In a toy robot's drive, this is the second of four reduction steps: a large gear and a small one that turn together.

All gears have module 0.5 and 20° pressure angle. Small ones are shifted by +0.3, large ones by −0.3. Axial positions run outward from the inner wall of its chamber.

- Driven by a 10-tooth pinion, 10.58 mm away, from −1.3 to 2.7 mm; ratio 3.2:1.
- Drives a 34-tooth wheel, 11.08 mm away, from 2.65 to 4.85 mm; ratio 3.4:1.
- Both distances include 0.08 mm of play.
- A 14 mm disc turns on the driving shaft from 2.7 to 4.0 mm.
- Outer wall at 5.3 mm. The chamber's radius is 8.75 mm up to 2.6 mm, then 3.55 mm.
- Shaft: grooved steel pin 1.5 × 8 mm, which turns in the case with this part.
- 625 rpm; up to 12 mN m when the motor stalls. Greased, and it must run quietly.
- 120,000 a year.

The centre distances settle the teeth: 10.5 mm at module 0.5 makes 42 teeth, so 32 here, and 11 mm makes 44, so 10 here. Moulding both gears as one piece keeps them in line and leaves no joint to slip. Acetal runs quietly on itself with little grease.

At stall the pinion's teeth carry 12/2.5 = 4.8 N on a 2.2 mm face. With a form factor of 0.3 that is about 15 MPa, well within acetal's strength.

The wheel is 1.8 mm wide and ends 0.5 mm short of the neighbouring disc. The pinion is 2.75 mm long and covers the driven wheel's full width. Overall length is 5.0 mm, which leaves 0.15 mm at each end. Both ends are coned, so the gear finds its way into the chamber.

The bore is 1.485 mm, and the pin's ridged middle grips it. The moulding gate sits in a well 0.7 mm deep in the wheel's web, where its stub can't rub on the case.

The part in build123d (millimetres):

```python
"""Second cluster. z is measured outward from the robot's middle; the chamber's inner wall lies at z = 20.7."""

import math
from build123d import *

UP = (0, 0, 1)
DOWN = (0, 0, -1)
RIGHT = (1, 0, 0)
SIDES = (1, -1)
DRAFT = 0.6
GATE_SINK = 0.7  # the room for the vestige of a gate that faces another piece
MODULE = 0.5
PRESSURE_ANGLE = 20
SHIFT = 0.3
TOOTH_THINNING = 0.02
PINION_TEETH, WHEEL_TEETH = 10, (30, 32, 34, 36)
WHEEL_X = [(17.6, 19.4), (21.1, 22.9), (23.35, 25.55), (26.05, 29.1)]  # the faces of each large wheel
PINION_END = [23.4, 25.65, 29.15]
GEAR_END = [25.6, 25.85, 29.35, 29.35]
GATE_R, GATE_WELL_D = 4.6, 2.8  # the well for the pin gate in each wheel's web
GEAR_HUB_D = 3.6
GEAR_HUB_H = 0.25
PIN_D = 1.5
PIN_BORE = PIN_D - 0.015
DISC_FLAT = 1.5


def tan(degrees):
    return math.tan(math.radians(degrees))


def facing(at, way):
    """The plane through a point that looks along a main axis."""
    return Plane(at, x_dir=UP if way[0] else RIGHT, z_dir=way)


def peg(at, way, d, length, draft=DRAFT):
    """A round post or core pin, d across at its start; a negative draft widens it."""
    if not draft:
        return Solid.make_cylinder(d / 2, length, facing(at, way))
    return Solid.make_cone(d / 2, d / 2 - length * tan(draft), length, facing(at, way))


def prism(sketch, plane, length, draft=DRAFT):
    """An outline drawn on XY, extruded from a plane with draft; a negative draft widens it."""
    block = Solid.extrude(sketch.face(), (0, 0, length))
    if draft:
        block = block.draft(block.faces().sort_by(Axis.Z)[1:-1], Plane.XY, draft)
    return plane.location * block


def tip_radius(teeth):
    return MODULE * (teeth / 2 + 1 + (SHIFT if teeth == PINION_TEETH else -SHIFT))


def involute(teeth):
    """A spur gear's outline. Pinions are shifted outward and have a tooth on +x; wheels are shifted inward and have a gap there."""
    shift, phase = (SHIFT, 0) if teeth == PINION_TEETH else (-SHIFT, math.pi / teeth)
    angle, pitch, tip = math.radians(PRESSURE_ANGLE), MODULE * teeth / 2, tip_radius(teeth)
    base, root = pitch * math.cos(angle), tip - 2.25 * MODULE
    thickness = MODULE * (math.pi / 2 + 2 * shift * math.tan(angle)) - TOOTH_THINNING
    start = max(base, root)
    radii = [start + (tip - start) * f for f in (0, 0.15, 0.4, 0.7, 1)]

    def point(tooth, flank, r):
        roll = math.acos(base / max(r, base))
        turn = phase + 2 * math.pi * tooth / teeth + flank * (thickness / (2 * pitch) + math.tan(angle) - angle - math.tan(roll) + roll)
        return Vector(r * math.cos(turn), r * math.sin(turn))

    edges = []
    for k in range(teeth):
        for flank in SIDES:
            edges.append(Edge.make_spline([point(k, flank, r) for r in radii]))
            if root < base:
                edges.append(Edge.make_line(point(k, flank, root), point(k, flank, base)))
        edges += [Edge.make_line(point(k, -1, tip), point(k, 1, tip)), Edge.make_line(point(k, 1, root), point(k + 1, -1, root))]
    return Face(Wire(edges))


def toothed(teeth, start, end):
    return Solid.extrude(Pos(0, 0, start) * involute(teeth), (0, 0, end - start))


def bore(d, start, end):
    """A through bore with a lead-in at each end."""
    return [peg((0, 0, start), UP, d, end - start, 0), peg((0, 0, start), UP, d + 0.3, 0.2, 45), peg((0, 0, end), DOWN, d + 0.3, 0.2, 45)]


def disc_seat(grow):
    """The stub with a flat that carries the encoder disc."""
    with BuildSketch() as outline:
        Circle((GEAR_HUB_D + grow) / 2)
        with Locations((DISC_FLAT + grow / 2, 0)):
            Rectangle(2, 5, align=(Align.MIN, Align.CENTER), mode=Mode.SUBTRACT)
    return outline.sketch


def gate_well(stage):
    return peg((GATE_R, 0, WHEEL_X[stage][0]), UP, GATE_WELL_D, GATE_SINK, 30)


stage = 1

start, end = WHEEL_X[stage]
with BuildPart() as gear:
    add(peg((0, 0, start), DOWN, GEAR_HUB_D, GEAR_HUB_H, 45))
    add(toothed(WHEEL_TEETH[stage], start, end))
    add(toothed(PINION_TEETH, end, PINION_END[stage]))
    if stage == 0:
        add(prism(disc_seat(0), Plane.XY.offset(PINION_END[stage]), GEAR_END[stage] - PINION_END[stage], 0))
    else:
        add(peg((0, 0, PINION_END[stage]), UP, GEAR_HUB_D, GEAR_END[stage] - PINION_END[stage], 45))
    add([*bore(PIN_BORE, start - GEAR_HUB_H, GEAR_END[stage]), gate_well(stage)], mode=Mode.SUBTRACT)

result = gear.part
```
